Design the chest of a hand-posed toy robot, 60 a year for indoor use, with the middle of its underside as datum, x across, y to the back and z up. It sits for good on a belly 25 mm wide and 16 mm deep, whose tenon (9.6 × 12 mm, 4 mm high) is centred at y = 2, and it holds the neck's base (9 × 15 mm, 3.5 mm high) with its underside at z = 13, while a head 21.2 × 18 mm tilts 11° sideways and nods 14° about a ball at z = 23.6, its underside 4.5 mm below that ball. The shoulders' faces lie at x = ±21.25, and from each a 6.5 mm peg, 10 mm long, enters at z = 13.5, with a groove 0.3 mm deep centred 4.4 mm from the face; each peg turns by hand but must hold 6 N mm.

Two pegs must turn and yet hold, so the chest needs a brake for each. I print it in PETG with the springs built in. Below each bore a tongue runs 15.4 mm from its root near the middle to a V-shaped saddle in the peg's groove. It tapers from 2.2 to 1 mm and is 18.5 mm wide, and the peg bends it 0.5 mm. At an estimated 7.2 N the peg slips at about 18 N mm, three times the load.

The chest prints on its back. Both tongues reach the back face, so they stand on the bed and bend along the layers.

Tenon and neck base are glued in pockets with 0.15 mm a side. A tilted head's lower edge drops to about z = 17.1, below the chest's top at 18, so a dish 1 mm deep makes room for it. A tab hangs down on each side of the belly, 0.85 mm clear of it.

CAD program (CadQuery, mm):

```python
"""Chest."""

from math import cos, radians, sin, tan
import cadquery as cq

GLUE = 0.15  # round a glued shank
RUN = 0.15  # round a peg that turns
GAP = 0.3  # between faces that pass each other
SLIT, SWING, ROOF = 0.6, 1.4, 0.9  # round a springy tongue, behind its tip, and over one that stands on the printer's bed
LEAD = 0.4  # lead-in at the mouths of bores and pockets
SHOULDER_RISE = 43.5  # hip swivel to shoulder swivel
SHOULDER_PEG = (6.5, 10, 4.4)  # d, length, groove
SHOULDER_TONGUE = (5, 2.2, 1, 15.4, 7.5, 0.5)  # inner, t, tip, length, reach, travel
PAD_W, PAD_CROWN, PAD_VEE, PAD_LIP = 4, 20, 45, 0.6  # a saddle's length, the slope of its crowned flanks, how far round the peg each bears, and how far it runs on
PAD_PLAY, PAD_FLOOR = 0.2, 0.05  # how far it tips toward the mouth as its tongue bends, and the room between its floor and the peg before that
GROOVE_D = 0.3
PEG_NOSE = 1.2  # length of the lead-in
NECK_BASE = (9, 15, 3.5)  # its width, depth and height
NECK_RECESS, NECK_DISH = 1.5, 1  # depths of the notch under the chin and of the dish under the head
PELVIS_TOP = 7.9
ABDOMEN_H = 22.1
ABDOMEN_D = 16
TENON_W, TENON_D, TENON_H = 9.6, 12, 4
CHEST_W, CHEST_H, CHEST_BEVEL = 42.5, 18, 1.75
CHEST_D = 22
TAB_W, TAB_H, TAB_CORNER = 7.9, 3.5, 1.5
HEAD_W = 21.2
HEAD_D = 18


def both_sides(half):
    """The whole of an outline that is symmetric about its second axis."""
    return [*half, *[(-u, v) for u, v in reversed(half) if u]]


def prism(points, start, end):
    """A polygon of (x, z) points extruded along y, from start to end."""
    return cq.Workplane("XZ", origin=(0, end, 0)).polyline(points).close().extrude(end - start)


def pocket(plane, w, d, depth):
    """The room for a glued block of w by d, sunk along a plane's normal, with a lead-in."""
    w, d = w + 2 * GLUE, d + 2 * GLUE
    lead_in = (
        cq.Workplane(plane)
        .rect(w + 2 * LEAD, d + 2 * LEAD)
        .workplane(offset=LEAD)
        .rect(w, d)
        .loft(ruled=True)
    )
    return cq.Workplane(plane).rect(w, d).extrude(depth).union(lead_in)


def peg_bore(d, length):
    """The bore for a peg along z. All its play lies toward x."""
    r, end = d / 2 + RUN, length + GAP
    return (
        cq.Workplane("XZ", origin=(RUN, 0, 0))
        .polyline([(0, 0), (r + LEAD, 0), (r, LEAD), (r, end - PEG_NOSE), (r - LEAD, end), (0, end)])
        .close()
        .revolve(360, (0, 0), (0, 1))
    )


def saddle_face(d, travel):
    """From a peg's axis to the face of its free saddle."""
    return (d / 2 - GROOVE_D) * cos(radians(PAD_VEE)) - PAD_LIP * sin(radians(PAD_VEE)) - travel


def saddle_vee(d, travel, at):
    """The notch of a saddle that lies toward x, with the crests of its flanks at z = at."""
    crest, rise, vee = d / 2 - GROOVE_D, PAD_W / 2 * tan(radians(PAD_CROWN)), radians(PAD_VEE)
    sections = []
    for z, r in ((at - PAD_W / 2, crest + rise), (at, crest), (at + PAD_W / 2, crest + rise)):
        apex, floor = r / cos(vee) - travel, d / 2 + PAD_FLOOR
        points = [
            cq.Vector(x, y * (apex - x) / tan(vee), z)
            for x, y in ((floor, -1), (floor, 1), (-d, 1), (-d, -1))
        ]
        sections.append(cq.Wire.makePolygon(points, close=True))
    return cq.Workplane(obj=cq.Solid.makeLoft(sections, True))


def peg_socket(peg, tongue, back):
    """A bore with the slit round its tongue, and the tongue with the saddle that runs in the peg's groove. The tongue reaches to the piece's back at y = back, to stand on the printer's bed."""
    d, peg_length, groove = peg
    inner, t, tip, length, reach, travel = tongue
    at, face = groove + PAD_PLAY, saddle_face(d, travel)
    start, end = at - PAD_W / 2, at + PAD_W / 2
    root, outer = at + length, inner + t
    neck = outer - tip
    room = [
        (inner - SLIT, root),
        (neck - SLIT, end + SLIT),
        (face - SLIT, end + SLIT),
        (face - SLIT, start - SLIT),
        (outer + SWING, start - SLIT),
        (outer + SLIT, root),
    ]
    hollow = peg_bore(d, peg_length).union(prism(room, -reach - ROOF, back + ROOF))
    saddle = (
        cq.Workplane("XY")
        .box(outer - face, back + reach, PAD_W, centered=False)
        .translate((face, -reach, start))
        .cut(saddle_vee(d, travel, at))
    )
    spring = prism(
        [(inner, root), (neck, end), (neck, start), (outer, start), (outer, root)],
        -reach,
        back,
    ).union(saddle)
    return hollow, spring


CHEST_Z = PELVIS_TOP + ABDOMEN_H

w, tab = CHEST_W / 2, CHEST_W / 2 - TAB_W
part = (
    prism(both_sides([(tab, 0), (tab, -TAB_H), (w, -TAB_H), (w, CHEST_H)]), -CHEST_D / 2, CHEST_D / 2)
    .faces("<Y or >Y")
    .edges()
    .chamfer(CHEST_BEVEL)
)

corner = prism([(tab, TAB_CORNER - TAB_H), (tab, -TAB_H), (tab + TAB_CORNER, -TAB_H)], -CHEST_D, CHEST_D)
part = part.cut(corner).cut(corner.mirror("YZ"))

shoulder = cq.Location(cq.Plane(origin=(-w, 0, SHOULDER_RISE - CHEST_Z), xDir=(0, 0, -1), normal=(1, 0, 0)))
hollow, spring = [
    cq.Workplane(obj=piece.val().moved(shoulder))
    for piece in peg_socket(SHOULDER_PEG, SHOULDER_TONGUE, CHEST_D / 2)
]
part = part.cut(hollow).cut(hollow.mirror("YZ"))
part = part.union(spring).union(spring.mirror("YZ"))

tenon = cq.Plane(origin=(0, (ABDOMEN_D - TENON_D) / 2, 0), xDir=(1, 0, 0), normal=(0, 0, 1))
part = part.cut(pocket(tenon, TENON_W, TENON_D, TENON_H + GAP))

# room for the head to tilt
dish = (
    cq.Workplane("XY", origin=(0, 0, CHEST_H))
    .rect(HEAD_W + 2 * NECK_DISH, HEAD_D)
    .workplane(offset=-NECK_DISH)
    .rect(HEAD_W, HEAD_D - 2 * NECK_DISH)
    .loft(ruled=True)
)
notch = (
    cq.Workplane("XY")
    .box(NECK_BASE[0] + 2 * GLUE, CHEST_D / 2, NECK_RECESS, centered=(True, False, False))
    .translate((0, -CHEST_D / 2, CHEST_H - NECK_RECESS))
)
neck = cq.Plane(origin=(0, 0, CHEST_H - NECK_DISH), xDir=(1, 0, 0), normal=(0, 0, -1))
part = part.cut(dish).cut(notch).cut(pocket(neck, *NECK_BASE[:2], NECK_RECESS - NECK_DISH + NECK_BASE[2]))

result = part
```
